This part joins a robot's forearm to the reducer that rolls its wrist. Distances run forward from the forearm's joint face; 0° is up.

- Forearm: bore 112 mm, 6 deep; six M8 screws from behind on a 132 circle, first at 30°, reaching 17 mm past the face; one 6 mm dowel on that circle at 0°.
- Reducer: seat at 60 mm; body 115 across, reaching 32.5 behind the seat; flange 147 across, 11 thick; twelve M5 screws on a 132 circle, first at 15°, reaching 9 mm past the seat.
- Drive shafts: keep 60 mm clear through the middle.
- Gauge holder: flat at 180°, 76.5 from the axis; two M5 screws and two 6 mm dowels in rows at 43 and 55 mm, 5 mm either side of centre. Looking forward, the screws sit right of centre at 43 and left at 55; the dowels take the other two places.
- Room: 160 mm across; a turning part begins at 77.5 mm.
- Loads: 216 N m twist at peak; about 120 N m bending at rest.
- Painted surroundings, coolant splash.
- 1,500 a year.

The part is a thick ring between two bolted joints, with a clear middle. Cut from solid bar, more than half the metal would become chips. I cast the ring in A356 in a metal mould and turn it all over, so both pilots and faces can run true to one axis.

Outside it is 156 mm. Behind, the bore is 100, which leaves a 28 mm wall for the M8 threads, 19 deep. From 26 mm on, the bore opens to 115.1 for the reducer's body. About 6 mm of metal remains between it and the M5 threads. A 148 mm recess, 11 deep, surrounds the reducer's flange.

The 5 mm spigot centres the ring in the forearm, and the dowel sets its angle. At 216 N m on a 66 mm radius, the six M8 screws share 3.3 kN, or 0.55 kN each, which clamping friction carries.

The gauge flat takes 1.5 mm off the outside. Behind the reducer's seat the wall under it is 19 mm, enough for blind M5 threads and dowel holes. Beside the flange recess 2.5 mm remains, which takes no holes.

The part in CadQuery (millimetres):

```python
"""Wrist root. Z runs forward from the spigot's rear end, 5 mm behind the forearm's joint face; X points up, to 0°."""

import math
import cadquery as cq

FOREARM_LENGTH = 670
STOCK = 3  # machining allowance of the castings
LEAD_IN = 0.5
SLIP, WIDE_SLIP = 0.04, 0.1  # play of a pilot in its bore: bored to 100 across, and larger; the forearm spigot has the sum of both
PITCH = {5: 0.8, 8: 1.25}
DOWEL_D, DOWEL_HOLE = 6, 9
UNIT_BODY, UNIT_FLANGE, UNIT_THICK, UNIT_PCD, UNIT_COUNT, UNIT_SCREW, UNIT_BELOW = 115, 147, 11, 132, 12, 5, 32.5
GAUGE_REACH = 12.5  # reach: from its seat to the face that it feels
HOLDER_THICK, HOLDER_ROWS, HOLDER_STAGGER = 10, (29, 41), 5  # measured from the gauge
FOREARM_END = 415
SEAT, ROOT_R, SPIGOT, ROOT_PCD, ROOT_COUNT, ROOT_GAUGE = -195, 78, 112, 132, 6, -171
ROLL_FLANGE_R = 74


def drilled(d, depth, core, deep):
    """The cutter of a blind hole that sinks along -Z from the origin, with a drilled core below it."""
    tip = core / 2 * math.tan(math.radians(20))
    return (
        cq.Workplane("XZ")
        .polyline([(0, -deep - tip), (core / 2, -deep), (core / 2, -depth), (d / 2, -depth), (d / 2, 0), (0, 0)])
        .close()
        .revolve(360, (0, 0), (0, 1))
        .val()
    )


def tapped(d, depth):
    return drilled(d, depth, round(d - PITCH[d] + 0.001, 1), depth + 2 * PITCH[d])


def holes(places, cutter):
    """The cutter, set at each point of a workplane."""
    return places.eachpoint(lambda loc: cutter.moved(loc), useLocalCoordinates=True)


ROOT_PILOT = 5
ROOT_START = FOREARM_END - FOREARM_LENGTH - ROOT_PILOT
ROOT_SEAT = SEAT - ROOT_START
LENGTH = ROOT_SEAT + UNIT_THICK
BODY_START = ROOT_SEAT - UNIT_BELOW - 1.5

spigot_r = (SPIGOT - WIDE_SLIP - SLIP) / 2
rear_r = 100 / 2
pilot_r = (UNIT_BODY + WIDE_SLIP) / 2
flange_r = (UNIT_FLANGE + 1) / 2

# each open edge with its lead-in
body = (
    cq.Workplane("XZ")
    .polyline([
        (spigot_r - LEAD_IN, 0),
        (spigot_r, LEAD_IN),
        (spigot_r, ROOT_PILOT),
        (ROOT_R - LEAD_IN, ROOT_PILOT),
        (ROOT_R, ROOT_PILOT + LEAD_IN),
        (ROOT_R, LENGTH - LEAD_IN),
        (ROOT_R - LEAD_IN, LENGTH),
        (flange_r + LEAD_IN, LENGTH),
        (flange_r, LENGTH - LEAD_IN),
        (flange_r, ROOT_SEAT),
        (pilot_r + LEAD_IN, ROOT_SEAT),
        (pilot_r, ROOT_SEAT - LEAD_IN),
        (pilot_r, BODY_START),
        (rear_r + LEAD_IN, BODY_START),
        (rear_r, BODY_START - LEAD_IN),
        (rear_r, LEAD_IN),
        (rear_r + LEAD_IN, 0),
    ])
    .close()
    .revolve(360, (0, 0), (0, 1))
)

press_dowel = drilled(DOWEL_D - 0.02, DOWEL_HOLE, round(DOWEL_D - 0.02 - 0.2, 1), DOWEL_HOLE + 1)

# reducer threads
reducer_face = cq.Workplane("XY", origin=(0, 0, ROOT_SEAT))
body = body.cut(holes(reducer_face.polarArray(UNIT_PCD / 2, 180 / UNIT_COUNT, 360, UNIT_COUNT), tapped(UNIT_SCREW, 11)))

# forearm threads and dowel hole
JOINT = cq.Plane((0, 0, ROOT_PILOT), (1, 0, 0), (0, 0, -1))
body = body.cut(holes(cq.Workplane(JOINT).polarArray(ROOT_PCD / 2, 180 / ROOT_COUNT, 360, ROOT_COUNT), tapped(8, 19)))
body = body.cut(holes(cq.Workplane(JOINT).pushPoints([(ROOT_PCD / 2, 0)]), press_dowel))

# face, threads and dowel holes for the gauge holder, with its gauge at the plane's origin
ROLL_HOLDER = cq.Plane((HOLDER_THICK - GAUGE_REACH - ROLL_FLANGE_R, 0, ROOT_GAUGE - ROOT_START), (0, 0, -1), (-1, 0, 0))
near, far = HOLDER_ROWS
holder_face = (
    cq.Workplane(ROLL_HOLDER)
    .center((near + far) / 2 - 3, 0)
    .rect(42, 42)
    .extrude(STOCK + 1)
    .edges("|X")
    .fillet(10)
)
screws = [(near, HOLDER_STAGGER), (far, -HOLDER_STAGGER)]
dowels = [(near, -HOLDER_STAGGER), (far, HOLDER_STAGGER)]
body = body.cut(holder_face)
body = body.cut(holes(cq.Workplane(ROLL_HOLDER).pushPoints(screws), tapped(5, 12.5)))
body = body.cut(holes(cq.Workplane(ROLL_HOLDER).pushPoints(dowels), press_dowel))

result = body
```
